A drone's batteries and electronics need a weather cover whose lower part stays on while a lid opens above it. Heights count from the plane of six 50 mm arm tubes, which leave the centre every 60 degrees; the cover is lowered over them. Twelve brackets hold it, two on each of six sides, 136 mm either side of the middle. Their faces stand 344.6 mm from the centre, lean inward 3 degrees, and take two M3 screws 14 mm apart at height -2. The frame's tubes and clamps begin 370 mm out on the sides, and sleeves 390 mm out on the arms. The packs fill 324 x 498 mm in plan up to height 175 and lift out upward. The lid's rim lies at 157, with two hinges at (±90, 315) and a latch at (0, -315). Expect sun, light rain and -10 to +45 °C. Yearly need: 120.

At 120 a year a large thin shell suits vacuum forming, which needs one cheap tool. ASA stands sun and rain. The 5 mm sheet is drawn into a cavity, not over a plug, so the lower wall with the screws stays thick; the wall is 2.5 mm. The cavity's mouth is about 0.42 m² and the skin, before the opening is routed, about 0.75 m², so 5 mm thins to 2.8 mm on average; 4 mm would thin to 2.2 mm.

The sides lean 3 degrees, which fits the brackets and releases the part. The plan is a hexagon with cut corners, 694 mm across flats and 768 across corners at the arm plane, so it stays inside the frame. Six notches 54 mm wide, open at the bottom, let it drop over the tubes with 2 mm to spare each side.

At height 155 the wall turns inward to a ledge for the lid's seal. The routed opening, 406 mm wide and 588 long, lets all four packs out. The latch lies in a hollow 2 mm deep. Screw holes are 3.8 mm for M3, which takes up forming tolerance.

The part in build123d (millimetres):

```python
"""Canopy tub."""

from collections import namedtuple
from functools import cache
from math import cos, hypot, radians, sin, tan
from build123d import *

NODE_R = 448
ARM_ANGLES = range(0, 360, 60)
Z = Vector(0, 0, 1)
SIDES = (1, -1)
Bore = namedtuple("Bore", "at along d depth kind", defaults=("plain",))  # kind: plain, reamed, tapped, or blind (and tapped)
TAB_Y = 136
TAB_SCREW_Y = 7
TAB_SCREW_Z = -2
SHELL_T, SHELL_FLAT, SHELL_CORNER, SHELL_DRAFT, SHELL_BLEND, SHELL_FOOT = 2.5, 347, 384, 3, 10, -32
ROOF_Z, BROW_Y, BROW_Z, BROW_SLOPE, BROW_R = 234, 283, 195, 50, 80
FLANK_HEIGHTS = (250, 157, 100, 52)
FLANK_ROWS = [(0, (143, 222, 312, 428)), (120, (140, 218, 288, 366)), (215, (123, 203, 254, 300)),
              (295, (91, 169, 216, 256)), (365, (38, 108, 154, 193))]  # y, and the half width at each height
SEAM_Z = 157
SEAM_GAP = 2
LEDGE_Z, LEDGE_R = SEAM_Z - SEAM_GAP, 4.5
HATCH = [(145, 294, 20), (187, 222, 120), (203, 110, 400)]  # one quarter of the tub's opening
NOTCH_R, SHELL_HOLE_D = 27, 3.8
RECESS_W, RECESS_L, RECESS_Y, RECESS_R, RECESS_DEPTH, RECESS_SLOPE = 30, 66, -4, 8, 2, 30  # the hollow that the latch lies in
HINGE_X = 90
HINGE_RIVETS, LATCH_RIVETS, KEEPER_RIVETS = [(12, 14), (-12, 14)], [(0, -12), (0, -22)], [(4, 11), (-4, 11)]


def outline(points):
    """A face from corners (u, v) or (u, v, radius)."""
    spots, runs = [Vector(p[0], p[1]) for p in points], []
    for k, (corner, here) in enumerate(zip(points, spots)):
        back, on = (spots[k - 1] - here).normalized(), (spots[(k + 1) % len(spots)] - here).normalized()
        half, r = radians(back.get_angle(on)) / 2, corner[2] if len(corner) > 2 else 0
        runs.append([here + back * (r / tan(half)), here + (back + on).normalized() * (r / sin(half) - r), here + on * (r / tan(half))] if r else [here])
    edges = [Edge.make_three_point_arc(*run) for run in runs if len(run) == 3]
    edges += [Edge.make_line(runs[k - 1][-1], run[0]) for k, run in enumerate(runs) if (runs[k - 1][-1] - run[0]).length > 1e-6]
    face = Face(Wire(edges))
    return face if face.normal_at().Z > 0 else -face


def rod(at, along, d, length, mode=Mode.ADD):
    with Locations(Plane(at, z_dir=along)):
        Cylinder(d / 2, length, align=(Align.CENTER, Align.CENTER, Align.MIN), mode=mode)


def point(place, *at):
    return (place * Pos(*at)).position


def way(place, along):
    return point(place, *along) - place.position


TURNS = [Rot(0, 0, a) for a in ARM_ANGLES]
BAYS = [Rot(0, 0, a + 30) for a in ARM_ANGLES]
WALL_OUT = Vector(cos(radians(SHELL_DRAFT)), 0, sin(radians(SHELL_DRAFT)))
TABS = [bay * Pos(0, s * TAB_Y) for bay in BAYS for s in SIDES]
WALL_HOLES = [Bore(Vector(SHELL_FLAT - TAB_SCREW_Z * tan(radians(SHELL_DRAFT)), s * TAB_SCREW_Y, TAB_SCREW_Z), -WALL_OUT, SHELL_HOLE_D, SHELL_T) for s in SIDES]
SHELL_HOLES = [b._replace(at=point(tab, *b.at), along=way(tab, b.along)) for tab in TABS for b in WALL_HOLES]
SEAM_Y = BROW_Y + (BROW_Z - SEAM_Z) / tan(radians(BROW_SLOPE))
BROW = Pos(0, -SEAM_Y, SEAM_Z) * Rot(BROW_SLOPE, 0, 0)
LATCH = BROW * Pos(0, 0, -RECESS_DEPTH)
HINGES = [Pos(s * HINGE_X, 0, 0) * Rot(0, 0, 180) * BROW for s in SIDES]
TUB_RIVETS = [h * Pos(x, -y) for h in HINGES for x, y in HINGE_RIVETS] + [LATCH * Pos(*p) for p in LATCH_RIVETS]
LID_RIVETS = [h * Pos(x, y) for h in HINGES for x, y in HINGE_RIVETS] + [LATCH * Pos(*p) for p in KEEPER_RIVETS]
TUB_HOLES, LID_HOLES = ([Bore(r.position, way(r, -Z), 3.1, SHELL_T + 0.5) for r in rivets] for rivets in (TUB_RIVETS, LID_RIVETS))


def flank_points(rows, k, inset):
    """The right flank at row k, moved square to itself by inset."""
    (y0, before), (_, widths), (y1, after) = rows[max(k - 1, 0)], rows[k], rows[min(k + 1, len(rows) - 1)]
    points = []
    for i, (x, z) in enumerate(zip(widths, FLANK_HEIGHTS)):
        a, b = max(i - 1, 0), min(i + 1, len(widths) - 1)
        points.append((x - inset * hypot(1, (after[i] - before[i]) / (y1 - y0), (widths[b] - widths[a]) / (FLANK_HEIGHTS[b] - FLANK_HEIGHTS[a])), z))
    return points


@cache
def canopy_body(inset=0):
    """The canopy's skin as one solid: a drafted wall with cut corners, an arched roof and two lofted flanks."""
    low, far = SHELL_FOOT - 28, 400
    flare = -low * tan(radians(SHELL_DRAFT)) - inset
    eave = BROW_Z - (far - BROW_Y) * tan(radians(BROW_SLOPE))
    rows = [(-y, widths) for y, widths in FLANK_ROWS[:0:-1]] + FLANK_ROWS
    with BuildPart() as part:
        with BuildSketch(Plane.XY.offset(low)):
            RegularPolygon(SHELL_FLAT + flare, 6, major_radius=False)
            RegularPolygon(SHELL_CORNER + flare, 6, major_radius=False, rotation=30, mode=Mode.INTERSECT)
        extrude(amount=ROOF_Z - low + 20, taper=SHELL_DRAFT)
        with BuildSketch(Plane.YZ) as roof:
            with BuildLine():
                Polyline((-BROW_Y, BROW_Z), (-far, eave), (-far, 2 * low), (far, 2 * low), (far, eave), (BROW_Y, BROW_Z))
                ThreePointArc((BROW_Y, BROW_Z), (0, ROOF_Z), (-BROW_Y, BROW_Z))
            make_face()
            fillet(roof.vertices().group_by(Axis.Y)[-1], BROW_R)
            if inset:
                offset(amount=-inset)
        extrude(amount=far, both=True, mode=Mode.INTERSECT)
        for k, (y, _) in enumerate(rows):
            right = flank_points(rows, k, inset)
            left = [(-x, z) for x, z in right[::-1]]
            with BuildSketch(Plane.XZ.offset(-y)):
                with BuildLine():
                    Spline(*right)
                    Polyline(right[-1], (right[-1][0], 2 * low), (left[0][0], 2 * low), left[0])
                    Spline(*left)
                    Line(left[-1], right[0])
                make_face()
        loft(mode=Mode.INTERSECT)
        fillet(part.edges().filter_by(lambda e: e.center().Z > low + 1), SHELL_BLEND - inset)
    return part.part


def hatch_face():
    right = HATCH + [(x, -y, r) for x, y, r in HATCH[::-1]]
    return outline(right + [(-x, -y, r) for x, y, r in right])


def canopy_slice(inset, z0, z1):
    with BuildPart() as part:
        add(canopy_body(inset), clean=False)
        extrude(Plane.XY.offset(z0) * Face.make_rect(2 * NODE_R, 2 * NODE_R), z1 - z0, clean=False, mode=Mode.INTERSECT)
    return part.part


def latch_recess(inset):
    grow = inset * tan(radians(RECESS_SLOPE / 2))
    with BuildPart() as part:
        for rise in (0, 3 * RECESS_DEPTH):
            flare = grow + rise / tan(radians(RECESS_SLOPE))
            with BuildSketch(Plane(LATCH * Pos(0, RECESS_Y, rise - inset))):
                RectangleRounded(RECESS_W + 2 * flare, RECESS_L + 2 * flare, RECESS_R + flare)
        loft(ruled=True)
    return part.part


def tub_form(inset, z0):
    with BuildPart() as part:
        add(canopy_slice(inset, z0, LEDGE_Z - inset), clean=False)
        fillet(part.faces().sort_by(Axis.Z)[-1].edges(), LEDGE_R - inset)
        add(latch_recess(inset), clean=False, mode=Mode.SUBTRACT)
    return part.part


notch = outline([(-NOTCH_R, 2 * SHELL_FOOT), (NOTCH_R, 2 * SHELL_FOOT), (NOTCH_R, NOTCH_R, NOTCH_R), (-NOTCH_R, NOTCH_R, NOTCH_R)])
with BuildPart() as openings:
    extrude(Plane.XY.offset(LEDGE_Z) * hatch_face(), 2 * SHELL_T, both=True)
    extrude([t * (Plane.YZ.offset(SHELL_CORNER) * notch) for t in TURNS], 10, both=True)
    for b in SHELL_HOLES + TUB_HOLES:
        rod(b.at - b.along, b.along, b.d, b.depth + 2)
with BuildPart() as part:
    add(tub_form(0, SHELL_FOOT), clean=False)
    add(tub_form(SHELL_T, SHELL_FOOT - 1), clean=False, mode=Mode.SUBTRACT)
    add(openings.part, clean=False, mode=Mode.SUBTRACT)

result = part.part
```
